A chassis of about 6 kg is drawn out of a tubular aluminium hull for service, often on a wet deck. The hull's stern cap, about 4.5 kg with its fittings, is screwed to it and comes out with it. Two strips, left and right, carry both along the bore.

From the hull axis:
- The bore has a 123 mm radius and a finish that must not be scratched. Over the last 36 mm at the stern, where the strips enter and the cap's O-rings seal, the radius is 124 mm; a 4 mm taper leads from there to the 123 mm.
- The chassis has an upright lip on each side, 3 mm thick and 360 mm long, its outer face 92 mm from the centre. It reaches 50 mm below the axis.
- Each lip has three 4.5 mm holes, 43 mm below the axis, 160 mm apart and centred on its length.
- M4 × 16 button screws go in from outside, with lock nuts 5 mm high.

The strip must slide dry and not jam when the inside is warm. Four a year; replacement should take minutes.

Acetal slides dry on a finished bore without marking it. The strip has one profile over its whole 360 mm, so it is sawn from 6 mm plate, with no tooling. With 3 mm of lip and a 5 mm nut, that thickness suits the 16 mm screw.

It starts 34 mm below the axis and reaches down past the lip to 77.3 mm. Its lower outer corner is bevelled by 4 mm. The bevel's upper edge is the outermost point, at a radius of 122.4 mm, which leaves 0.6 mm for warmth and tolerance.

Each strip meets the bore about 53° from the bottom. That wide stance keeps both strips loaded if the weight is off centre, and costs little: chassis and cap together are 10.5 kg, or 103 N, and if the hand on the cap only pulls, 103 N / 2 / cos 53° is about 86 N a side.

Three plain 4.5 mm holes match the lip. They are symmetrical about the middle, so turning a strip end for end makes it fit the other side.

CAD program (CadQuery, mm):

```python
"""Runner. x runs outward from the lip's outer face, y up from the hull axis, z along the strip from its middle."""

import math
import cadquery as cq


def leg(hypotenuse, other):
    """The third side of a right triangle."""
    return math.sqrt(hypotenuse**2 - other**2)


CLEAR = {3: 3.4, 4: 4.5, 5: 5.5, 6: 6.6, 8: 9}

TUBE_BORE_R = 123
TRAY_HALF = 92
TRAY_LIP_Y = (195, 555)
RUNNER_T, RUNNER_R, RUNNER_TOP, RUNNER_SCREW_Z, RUNNER_PITCH = 6, TUBE_BORE_R - 0.6, -34, -43, 160  # two runners carry the chassis while it is drawn out

RUNNER_L = TRAY_LIP_Y[1] - TRAY_LIP_Y[0]
RUNNER_HEEL = round(-leg(RUNNER_R, TRAY_HALF + RUNNER_T), 1)  # where its bevel meets the bore
RUNNER = [(0, RUNNER_TOP), (0, RUNNER_HEEL - 4), (RUNNER_T - 4, RUNNER_HEEL - 4), (RUNNER_T, RUNNER_HEEL), (RUNNER_T, RUNNER_TOP)]
RUNNER_HOLES = [(RUNNER_SCREW_Z, k * RUNNER_PITCH) for k in (-1, 0, 1)]

holes = cq.Workplane("YZ").pushPoints(RUNNER_HOLES).circle(CLEAR[4] / 2).extrude(RUNNER_T + 1)

runner = (
    cq.Workplane("XY")
    .polyline(RUNNER)
    .close()
    .extrude(RUNNER_L / 2, both=True)
    .cut(holes)
)

result = runner
```
